The drive housing of a distribution-board switch carries printed data on its upper side, where the panel builder reads it before the unit goes behind its front plate.

- The surface is 107.9 mm wide, with vertical corners rounded to 1 mm.
- It is 48 mm deep from the mounting face to the front at its shallower end.
- The housing's two halves meet across it, 27 mm from the mounting face. Each half falls away from this seam by 0.5°.
- The rear edge is rounded to 0.5 mm.
- The print needs a field of at least 95 x 40 mm.
- It must stay on for the unit's life, indoors, and survive handling during installation.
- 20,000 a year.

A flat printed field that has to follow a slightly ridged surface calls for thin self-adhesive film. Polyester of 0.2 mm bends over the 1° ridge at the seam without a crease, while a stiff plate would touch only there and rock. It is cut from the roll with a steel-rule die.

The label measures 104.5 x 45.5 mm, so the print has its field with a margin of almost 3 mm or more all round. Across the width it leaves 3.4 mm of the surface in all, enough to keep off both rounded corners. It starts 1.5 mm from the mounting face, beyond the rounded rear edge, and ends 1 mm short of the front. Its edges therefore lie on flat plastic, where they are not easily lifted.

Corners are rounded to 1 mm, since a sharp corner peels first. The film bridges both halves, so it must be cut or peeled before the housing can be opened.

CAD program (CadQuery, mm):

```python
"""Top label, drawn flat, with its printed side at Z = 0 and its adhesive at Z = 0.2.

X runs to the right as seen from the front; the housing's surface lies between X = 208.1 and 316.
Y is the distance from the mounting face.
"""

import cadquery as cq

CORNER_R = 1
LABEL_T = 0.2
TOP_LABEL_X, TOP_LABEL_Z = (210, 314.5), (1.5, 47)

film = (
    cq.Workplane("XY")
    .center(sum(TOP_LABEL_X) / 2, sum(TOP_LABEL_Z) / 2)
    .rect(TOP_LABEL_X[1] - TOP_LABEL_X[0], TOP_LABEL_Z[1] - TOP_LABEL_Z[0])
    .extrude(LABEL_T)
    .edges("|Z")
    .fillet(CORNER_R)
)

result = film
```
